- The guest turns it by hand to free or lock a tilting lamp shade. It is also the pin on which the shade pivots.
- Two per lamp: 4,000 a year.
- Datum: the outer face of the yoke arm.
- Outward of it: two loose washers, 10 mm across and 1 mm thick together when pressed flat.
- Inward: the arm, 2.5 mm thick with a 5.3 mm hole; then a fibre washer with a 5.2 mm bore; then, from 3.5 mm, a boss tapped M5. The shade's neck begins at 11 mm and must not be touched.
- A curved slot in the arm reaches 7.5 mm from the axis and should be covered.
- Finger torque 0.2 to 0.5 N m. The arm turns on this part at each adjustment.
- Keep within 15 mm of the axis, clear of the dome.
- Dark finish, dry rooms.

Stud and head are turned in one piece from 11SMnPb30 free-cutting steel, so no joint can work loose under the guest's fingers. The part is then blackened.

The stud is 11 mm long. Its first 3.5 mm are plain: 1 mm for the washers and 2.5 mm for the arm, so with the knob home the arm lies on a smooth 5 mm shank and not on thread. Half a turn to free the shade draws the knob out 0.4 mm: 2.1 mm of the arm's thickness then still ride on the shank, and 0.4 mm lie over thread. The rest is M5, with about 6 mm of it in the boss. With the knob home, the stud ends 10 mm behind the arm's outer face, 1 mm short of the neck.

A smooth collar, 17.5 mm across and 6 mm long, covers the slot and keeps the fingers off the arm. Beyond it the grip is 21 mm across, with a diamond knurl 0.3 mm deep. At 0.2 N m the fingers need only 0.2 / 0.021, about 10 N on each side. The end is slightly domed and its edges are chamfered.

The part in CadQuery (millimetres):

```python
"""Knob. z points outward from the collar's seat on the washers, which is 1 mm outside the arm's outer face."""

import math
import cadquery as cq

EDGE = 0.3
STUD = 5
STUD_L = 11
COLLAR_D, COLLAR_L = 17.5, 6
KNOB_D, KNOB_L, KNOB_EDGE = 21, 13.5, 0.6
KNURL_TEETH, KNURL_ROWS, KNURL_DEPTH = 36, 5, 0.3
LAND_D, LAND_H, CROWN_D, CROWN_H = 18, 1, 10, 1.2


def make_diamond(wide, high):
    """One tooth of the knurl, standing along x on the head's core."""
    return (
        cq.Workplane("YZ", origin=(KNOB_D / 2 - KNURL_DEPTH - 0.05, 0, 0))
        .polyline([(wide / 2, 0), (0, high / 2), (-wide / 2, 0), (0, -high / 2)])
        .close()
        .extrude(KNURL_DEPTH + 0.05, taper=45)
    )


root, top = KNOB_D / 2 - KNURL_DEPTH, KNOB_L + LAND_H
low, high = COLLAR_L + KNOB_EDGE, KNOB_L - KNOB_EDGE
step = (high - low - 2 * KNURL_DEPTH) / (KNURL_ROWS + 1)
diamond = make_diamond(0.97 * math.tau * root / KNURL_TEETH, 0.97 * 2 * step)
places = [
    cq.Location((0, 0, low + KNURL_DEPTH + row * step), (0, 0, 1), 360 * (i + row / 2) / KNURL_TEETH)
    for row in range(1, KNURL_ROWS + 1)
    for i in range(KNURL_TEETH)
]
teeth = cq.Workplane("XY").pushPoints(places).eachpoint(lambda place: diamond.val().moved(place))

crown_r = ((CROWN_D / 2) ** 2 + CROWN_H**2) / (2 * CROWN_H)
crown_mid = math.asin(CROWN_D / 2 / crown_r) / 2

knob = (
    cq.Workplane("XZ")
    .polyline([
        (0, -STUD_L),
        (STUD / 2 - KNOB_EDGE, -STUD_L),
        (STUD / 2, -STUD_L + KNOB_EDGE),
        (STUD / 2, 0),
        (COLLAR_D / 2 - EDGE, 0),
        (COLLAR_D / 2, EDGE),
        (COLLAR_D / 2, COLLAR_L),
        (KNOB_D / 2 - KNOB_EDGE, COLLAR_L),
        (KNOB_D / 2, low),
        (root, low + KNURL_DEPTH),
        (root, high - KNURL_DEPTH),
        (KNOB_D / 2, high),
        (KNOB_D / 2 - KNOB_EDGE, KNOB_L),
        (LAND_D / 2, KNOB_L),
        (LAND_D / 2, top - KNOB_EDGE),
        (LAND_D / 2 - KNOB_EDGE, top),
        (CROWN_D / 2, top),
    ])
    .threePointArc(
        (crown_r * math.sin(crown_mid), top + CROWN_H - crown_r * (1 - math.cos(crown_mid))),
        (0, top + CROWN_H),
    )
    .close()
    .revolve(360, (0, 0, 0), (0, 1, 0))
    .union(teeth)
)

result = knob
```
